A stepper motor is held off a flat drive plate with its shaft pointing at the plate, and turns a large pulley through a toothed belt. On one unit in three the plate lies level with the motor above it; on the other two it stands upright and the shaft lies level. Design the support between motor and plate. The motor weighs 3.8 kg; its flange is 86 mm square with a 73 mm pilot and four M6 screws on a 69.6 mm square. Its shaft is 37 mm long and carries a pulley 32 mm across. The belt is 20 mm wide and runs with its middle 20.5 mm above the plate to a pulley of 143 mm pitch diameter, 141 mm away. The plate has four M6 threads, 50 mm apart along the belt and 115 mm across it. The support must shift about 3 mm either way to tension the belt, which pulls with up to 600 N. Fine wood dust gets in; 360 a year.

The belt has to leave at one end while the motor is held on both sides, so the natural shape is a hat section with open ends. Every cut through it is alike, which suits an extruded profile in 6061-T6. At 86 mm a piece, 360 pieces take 31 m or about 150 kg a year, and each saves hollowing out a block.

The legs are 8 mm thick and 80 mm apart inside. Where the belt enters it is 72 mm wide over both runs, so 4 mm stays free on each side. The top is 10 mm thick and 45 mm above the plate, which puts the pulley at the belt's height.

Milling adds the 73.1 mm pilot bore, four M6 threads and a slot at each foot screw. The slots are 13 x 6.6 mm and give 3.2 mm of shift either way. The bore is wide enough for the pulley to pass, so motor and pulley go in together.

The part in build123d (millimetres):

```python
"""Motor bridge."""

from build123d import *

CLEAR = {3: 3.4, 4: 4.5, 5: 5.5, 6: 6.6, 8: 9, 10: 11, 12: 13.5}
LEAD_IN = 0.5
BRIDGE_H, BRIDGE_TOP, BRIDGE_IN, BRIDGE_LEG, BRIDGE_W, BRIDGE_FOOT, BRIDGE_SCREW, BRIDGE_SLOT = 45, 10, 80, 8, 134, 8, (25, 57.5), 13
MOTOR_S = 86
MOTOR_P = 69.6
MOTOR_PILOT = 73
X = Vector(1, 0, 0)
Z = Vector(0, 0, 1)
LOW = (Align.CENTER, Align.CENTER, Align.MIN)


def aim(at, way, x=None):
    """The place at a point whose z axis points along way."""
    return Location(Plane(at, x_dir=x, z_dir=way))


def row(count, pitch):
    return [(k - (count - 1) / 2) * pitch for k in range(count)]


def grid(along, across, at=(0, 0)):
    return [(at[0] + x, at[1] + y) for x in row(2, along) for y in row(2, across)]


def at_z(z, points):
    return [(x, y, z) for x, y in points]


def wide(size, middle=0):
    return middle - size / 2, middle + size / 2


def holes(points, way, d, depth):
    with Locations(*[aim(p, way) for p in points]):
        Cylinder(d / 2, depth, align=LOW, mode=Mode.SUBTRACT)


def seat(at, way, d, depth, lead=LEAD_IN):
    """A bore with a lead-in."""
    holes([at], way, d, depth)
    with Locations(aim(at, way)):
        Cone(d / 2 + lead, d / 2, lead, align=LOW, mode=Mode.SUBTRACT)


def outline(points, radius=0):
    """A polygon, its corners rounded."""
    turn = sum(a[0] * b[1] - b[0] * a[1] for a, b in zip(points, [*points[1:], points[0]]))
    with BuildSketch() as shape:
        Polygon(*(points if turn > 0 else points[::-1]), align=None)
        if radius:
            fillet(shape.vertices(), radius)
    return shape.sketch


def along_x(sketch, limits, mode=Mode.ADD):
    """Extrudes a section drawn in y and z."""
    extrude(Plane.YZ.offset(min(limits)) * sketch, abs(limits[1] - limits[0]), dir=X, mode=mode)


def along_z(sketch, limits, mode=Mode.ADD):
    extrude(Plane.XY.offset(min(limits)) * sketch, abs(limits[1] - limits[0]), dir=Z, mode=mode)


def slots(points, length, width, rotation=0):
    with BuildSketch() as shape:
        with Locations(*points):
            SlotOverall(length, width, rotation=rotation)
    return shape.sketch


BRIDGE_SCREWS = grid(2 * BRIDGE_SCREW[0], 2 * BRIDGE_SCREW[1])


def bridge_section():
    a, b = BRIDGE_IN / 2, BRIDGE_IN / 2 + BRIDGE_LEG
    half = [(a, BRIDGE_H - BRIDGE_TOP), (a, 0), (BRIDGE_W / 2, 0), (BRIDGE_W / 2, BRIDGE_FOOT), (b, BRIDGE_FOOT), (b, BRIDGE_H)]
    return half + [(-y, z) for y, z in half[::-1]]


with BuildPart() as bridge:
    along_x(outline(bridge_section()), wide(MOTOR_S))
    seat((0, 0, BRIDGE_H), -Z, MOTOR_PILOT + 0.1, BRIDGE_TOP)
    holes(at_z(BRIDGE_H, grid(MOTOR_P, MOTOR_P)), -Z, 6, BRIDGE_TOP)
    along_z(slots(BRIDGE_SCREWS, BRIDGE_SLOT, CLEAR[6]), (0, BRIDGE_FOOT), Mode.SUBTRACT)

result = bridge.part
```
